Under a microscope stage, a pinion on an upright shaft drives a brass rack, and with it the specimen, 75 mm sideways. Please design the pinion.

The rack has module 0.5 and 20° teeth, cut 0.05 mm thin. Its pitch line is nominally 5 mm from the shaft's axis, and in assembly the rack is pushed 0.1 mm closer to take out backlash. The shaft's end is 4.02 mm across and 4 mm long, and must not slip in the pinion.

Heights are from the top of the brass post on which the pinion turns. The rack's teeth stand from 0.7 to 4.7 mm, and the stage's ceiling is at 5 mm. The pinion enters from below through a 12 mm bore, open on the rack's side. A spring washer pulls it down on the post with 12 N.

A user may force the knob against its stop with 0.2 N m. The quantity is 4,000 a year, for indoor use with grease.

A pitch radius of 5 mm at module 0.5 means 20 teeth. That is enough to avoid undercutting at 20°, so the profile needs no shift. The tips are 11 mm across, 0.5 mm clear of the 12 mm bore all round. One turn moves the specimen 31.4 mm, so the full travel takes about 2.4 turns.

The pinion is 4 mm long, which leaves 1 mm under the ceiling. It meets the rack over 3.3 mm. Forced at 0.2 N m, the teeth carry 200 / 5 = 40 N, about 40 / (0.5 x 3.3 x 0.3) = 81 MPa. Free-cutting steel is strong enough, and it turns and hobs quickly.

The 4 mm bore presses onto the shaft with 0.02 mm of interference, and 2.4 mm of metal remains between bore and tooth root. The flat lower face bears on the post, so the pinion also keeps the shaft from dropping out. The teeth are cut 0.05 mm thin for backlash, like the rack's, which makes 0.1 mm together. Pushing the rack in takes up 2 x 0.1 x tan 20° = 0.073 mm of it, so 0.027 mm is left and the mesh still runs free. The part is blackened.

The part in FreeCAD (millimetres):

```python
"""Cross pinion."""

from math import acos, cos, degrees, pi, radians, sin, tan

import FreeCAD as App
import Part
from FreeCAD import Vector

MODULE, BACKLASH, PRESSURE_ANGLE = 0.5, 0.05, 20  # the same for the rack


def polar(r, angle, z=0):
    return Vector(r * cos(radians(angle)), r * sin(radians(angle)), z)


CROSS_TEETH = 20


def teeth(body, count, z0, z1):
    """Cuts involute tooth gaps into a blank; one tooth points along X."""
    angle = radians(PRESSURE_ANGLE)
    base, root, tip = MODULE * count / 2 * cos(angle), MODULE * (count / 2 - 1.25), MODULE * (count / 2 + 1.1)

    def flank(r, side):
        roll = acos(min(base / r, 1))
        half = (pi / 2 - BACKLASH / MODULE) / count + tan(angle) - angle - tan(roll) + roll
        return polar(r, 180 / count + side * (180 / count - degrees(half)), z0)

    middle = (base + tip) / 2
    right = Part.Arc(flank(base, -1), flank(middle, -1), flank(tip, -1)).toShape()
    outside = Part.makePolygon([flank(tip, -1), polar(tip + MODULE, 180 / count, z0), flank(tip, 1)])
    left = Part.Arc(flank(tip, 1), flank(middle, 1), flank(base, 1)).toShape()
    bottom = Part.makePolygon([flank(base, 1), flank(root, 1), flank(root, -1), flank(base, -1)])
    gap = Part.Face(Part.Wire([right] + outside.Edges + [left] + bottom.Edges))
    cutter = gap.extrude(Vector(0, 0, z1 - z0))
    return body.cut([cutter.rotated(Vector(0, 0, 0), Vector(0, 0, 1), i * 360 / count) for i in range(count)])


def blank(count):
    return MODULE * (count + 2)


body = Part.makeCylinder(blank(CROSS_TEETH) / 2, 4).cut(Part.makeCylinder(4 / 2, 4))
# the seam of the blank lies in a tooth gap
body = body.rotated(Vector(0, 0, 0), Vector(0, 0, 1), 180 / CROSS_TEETH)

result = teeth(body, CROSS_TEETH, 0, 4)
Part.show(result)
```
